We need the seal between a light bar's sawn aluminium end and its cap: IP66, outdoors, 60,000 a year.

Datum: the centre of the bar's end. The profile is 44 x 56 mm with sides bowed to 200 mm radius. Its side walls are 1.7 mm at the ribs and 1.2 mm in the grooves between them, and its floor is 1.3 mm. Brackets hook into a rail at its foot: from -21.5 to -19.5 the profile is only 35.8 mm wide, with walls down to 1.4 mm, and below that it is 39.8 mm wide. A shelf, with its underside at 3.6, closes the lower chamber. The cap stops 2.4 mm from the profile's end. Screws of 2.9 mm pass at (±17.9, 17) and (±16.3, -24.7). Beside them the cap's stops pass through: 3.4 x 7 mm at (±15.3, 17) and 6 x 3.6 mm at (±12.2, -23.4), with 0.5 mm root fillets.

The top is open for glass, in a rebate 37 mm wide whose floor is at 23.6. The glass lies on 1 mm of wet silicone, which must run through to the cap. Between the ledges is a gap 28 mm wide, where nothing carries that silicone. It must not drip in, or reach the window, which starts 21 mm inside the end. Parts below reach up to 21.3.

Two seals meet here, one squeezed and one poured, and the gasket has to join them. It is moulded in silicone, 3 mm thick, so the cap's stop gives a squeeze of 20%.

Above 23.6 it is notched over the full 37 mm. No metal backs it there, so squeezing would do nothing; the glazing silicone fills the notch and bonds to the cap instead.

A tongue 28 mm wide and 2 mm thick bridges the gap between the ledges and carries the wet silicone. It ends 21 mm inside the profile, just at the window, and its tip is raised 1 mm to meet the glass and act as a dam. Its underside is 0.3 mm clear of the parts below.

Two lips, 2 mm deep and 0.2 mm inside the walls, keep the gasket in place until the cap is on. Tongue and lips all stand on one side, so the mould parts at the flat face that lies on the cap. Only the tongue's raised tip would catch, so the mould's flat half reaches in through the notch and forms the tongue's top behind it.

The model, in CadQuery:

```python
"""End gasket.

The origin is on the face that meets the cap, 2.4 mm out from the centre of the bar's end, and -z points into the bar.
Places in the bar's section are named (y, z) below: across and up, which are x and y in this model.
"""

import cadquery as cq
from math import sqrt

LENGTH, WIDTH, HEIGHT = 410, 44, 56
BOW = 200  # radius of the sides
SIDE = 1.7  # wall at the ribs
REBATE_W = 37
THROAT = 28
PORTS = [(17.9, 17), (16.3, -24.7)]
WINDOW_L = 368
GLASS_L, GLASS_T, SEAL_T, GLASS_SUNK = 406, 3, 1, 0.4
END_LAP = 6  # the silicone's bed under each end of the glass
GASKET_T, GASKET_GAP, GASKET_HOLE = 3, 2.4, 3  # free and squeezed
OPENING_W, OPENING_Z = 32.4, (-25.6, 20.6)
LIP, LIP_PLAY, LIP_Z = 2, 0.2, (-17, 2.5)
TONGUE_T = 2  # carries the glass's bed across the throat
STOPS = [(15.3, 17, 3.4, 7), (12.2, -23.4, 6, 3.6)]  # y, z, width, height: each screw draws one of these onto its port
STOP_ROOT = 0.5
TOP = HEIGHT / 2
LEDGE_Z = TOP - GLASS_SUNK - GLASS_T - SEAL_T
CAP_SCREWS = [(side * y, z) for y, z in PORTS for side in (1, -1)]


def side_y(z, grow=0):
    """Half the bar's width at height z."""
    return WIDTH / 2 - BOW + sqrt((BOW + grow) ** 2 - z**2)


def barrel(grow, corner, start, depth):
    """The bar's bow-sided outline, grown all round and extruded down from start."""
    z = TOP + grow
    y = side_y(z, grow)
    middle = side_y(0, grow)
    return (
        cq.Workplane("XY", origin=(0, 0, start))
        .moveTo(y, -z)
        .threePointArc((middle, 0), (y, z))
        .lineTo(-y, z)
        .threePointArc((-middle, 0), (-y, -z))
        .close()
        .extrude(-depth)
        .edges("|Z")
        .fillet(corner)
    )


def rounded_cutter(y, z, width, height, corner):
    """A round-cornered block through the gasket's sheet."""
    return (
        cq.Workplane("XY")
        .center(y, z)
        .rect(width, height)
        .extrude(-GASKET_T)
        .edges("|Z")
        .fillet(corner)
    )


# The face on z = 0 lies on the cap, and two lips locate it in the lower chamber
gasket = barrel(0, 0.8, 0, GASKET_T)
gasket = gasket.cut(
    cq.Workplane("XY").pushPoints(CAP_SCREWS).circle(GASKET_HOLE / 2).extrude(-GASKET_T)
)
for y, z, width, height in STOPS:
    for side in (1, -1):
        gasket = gasket.cut(
            rounded_cutter(side * y, z, width + 2 * STOP_ROOT, height + 2 * STOP_ROOT, 0.9 + STOP_ROOT)
        )
# no metal backs it across the rebate, so the glass's silicone runs through to the cap
gasket = gasket.cut(
    cq.Workplane("XY").center(0, LEDGE_Z + HEIGHT / 2).rect(REBATE_W, HEIGHT).extrude(-GASKET_T)
)
gasket = gasket.cut(
    rounded_cutter(0, sum(OPENING_Z) / 2, OPENING_W, OPENING_Z[1] - OPENING_Z[0], 1)
)

lips = (
    barrel(-SIDE - LIP_PLAY, 1, -GASKET_T, LIP)
    .cut(barrel(-SIDE - LIP_PLAY - LIP, 1, -GASKET_T, LIP))
    .intersect(
        cq.Workplane("XY", origin=(0, 0, -GASKET_T))
        .center(0, sum(LIP_Z) / 2)
        .rect(WIDTH, LIP_Z[1] - LIP_Z[0])
        .extrude(-LIP)
    )
)

# The tongue's tip meets the glass and dams the wet silicone
dam, tip = [(length - LENGTH) / 2 - GASKET_GAP for length in (GLASS_L - 2 * END_LAP, WINDOW_L)]
tongue = (
    cq.Workplane("YZ", origin=(0, LEDGE_Z, 0))
    .polyline([
        (0, -GASKET_T),
        (-TONGUE_T, -GASKET_T),
        (-TONGUE_T, tip),
        (SEAL_T, tip),
        (SEAL_T, dam - SEAL_T),
        (0, dam),
    ])
    .close()
    .extrude(THROAT / 2, both=True)
)

result = gasket.union(lips).union(tongue)
```
